Design the blade that strikes off wet concrete on a laser-guided screed.

- It must level a strip 3.05 m wide in one pass, and its lower edge must stay straight.
- Concrete pushes on it with 1,500 N, spread over its length.
- Two bars carry it from behind, centred 915 mm each side of the middle. Each is 150 mm long, 50.8 mm high and 25.4 mm thick, with two M8 threads 100 mm apart at mid-height.
- A sheet wing closes each end. It is held by four M8 screws in two rows, 24 and 80 mm from the blade's end.
- Two actuators lift it, so low mass helps.
- The edge wears. The blade is scraped and hosed daily.
- Production: 150 a year.

A straight edge over 3 m with the same section throughout suits an extrusion. At 150 a year, that means one die, then sawing to 3,066 mm and drilling in a jig. 6063-T6 extrudes well and keeps the blade near 9 kg.

The section is a shallow dish, 4.76 mm thick: an 86 mm flat with a 50 mm leg above and below, each turned forward by 25°. It stands 180 mm high, which makes it very stiff against vertical sag.

Against the concrete's push it needs help. Two ribs, 24 mm deep, raise its stiffness in that direction nearly threefold. The largest moment, 111 N m midway between the bars, then gives about 24 MPa. The ribs are 54 mm apart, so the 50.8 mm bars lie between them.

Section and holes are symmetrical top to bottom, so the blade can be turned over when one edge is worn.

CAD program (FreeCAD, mm):

```python
"""Plow."""

import math
import FreeCAD as App
import Part
from FreeCAD import Vector

SIDES = (-1, 1)
Y = Vector(0, 1, 0)


def sin(degrees):
    return math.sin(math.radians(degrees))


def cos(degrees):
    return math.cos(math.radians(degrees))


def tan(degrees):
    return math.tan(math.radians(degrees))


def polar(start, length, angle):
    return (start[0] + length * cos(angle), start[1] + length * sin(angle))


PLATE = 4.76
CLEAR = {3: 3.4, 5: 5.5, 6: 6.6, 8: 9, 10: 11, 12: 13.5}  # ISO 273, medium
PLOW_HALF = 1533
PLOW_FLAT = 43
PLOW_LEG = 50
PLOW_FLARE = 25
PLOW_RIB = 24
PLOW_RIB_GAP = 54
PLOW_BAR_X = 915
PLOW_BAR_BOLTS = 100
WING_BOLTS = (24, 80)
WING_BOLT_UP = 30


def outline(x, *corners):
    """A face across the x axis through rounded corners (y, z, r)."""
    spots = [Vector(x, y, z) for y, z, _ in corners]
    arcs = []
    for before, spot, after, corner in zip(spots[-1:] + spots, spots, spots[1:] + spots[:1], corners):
        r = corner[2]
        back, on = (before - spot).normalize(), (after - spot).normalize()
        half_angle = back.getAngle(on) / 2
        length = r / math.tan(half_angle)
        middle = (back + on).normalize() * (r / math.sin(half_angle) - r)
        arcs.append((spot + back * length, spot + middle, spot + on * length))
    edges = []
    for arc, following in zip(arcs, arcs[1:] + arcs[:1]):
        edges.append(Part.Arc(*arc).toShape())
        edges.append(Part.LineSegment(arc[2], following[0]).toShape())
    return Part.Face(Part.Wire(edges))


def bore(d, point, way):
    """A cutter through the plate, whose working face is at point and looks along way."""
    return Part.makeCylinder(d / 2, PLATE + 2, point + way, way * -1)


def on_plow_leg(s, up, out=0):
    """A point (y, z) up the plow's upper (s = 1) or lower leg, out from its working face."""
    return polar(polar((0, s * PLOW_FLAT), up, s * (90 - PLOW_FLARE)), out, -s * PLOW_FLARE)


def plow_section(x):
    """A dished blade with two ribs on its back; the middle of its working face is at y = z = 0."""
    gap = PLOW_RIB_GAP / 2
    blade = [
        (0, PLOW_FLAT, 4),
        (*on_plow_leg(1, PLOW_LEG), 1),
        (*on_plow_leg(1, PLOW_LEG, -PLATE), 1),
        (-PLATE, PLOW_FLAT + PLATE * tan(PLOW_FLARE / 2), 6),
    ]
    rib = [(-PLATE, gap + PLATE, 1.5), (-PLATE - PLOW_RIB, gap + PLATE, 1), (-PLATE - PLOW_RIB, gap, 1), (-PLATE, gap, 1)]
    half = blade + rib
    return outline(x, *half, *[(y, -z, r) for y, z, r in half[::-1]])


def on_plow(x, s):
    """The point and direction of a wing bolt on the plow's upper or lower leg."""
    return Vector(x, *on_plow_leg(s, WING_BOLT_UP)), Vector(0, cos(PLOW_FLARE), -s * sin(PLOW_FLARE))


WING_HOLES = [(end * (PLOW_HALF - x), s) for end in SIDES for x in WING_BOLTS for s in SIDES]
BAR_HOLES = [end * PLOW_BAR_X + s * PLOW_BAR_BOLTS / 2 for end in SIDES for s in SIDES]

plow = plow_section(-PLOW_HALF).extrude(Vector(2 * PLOW_HALF, 0, 0))
holes = [bore(CLEAR[8], *on_plow(x, s)) for x, s in WING_HOLES]
holes += [bore(CLEAR[8], Vector(x, 0, 0), Y) for x in BAR_HOLES]

result = plow.cut(holes)
Part.show(result)
```
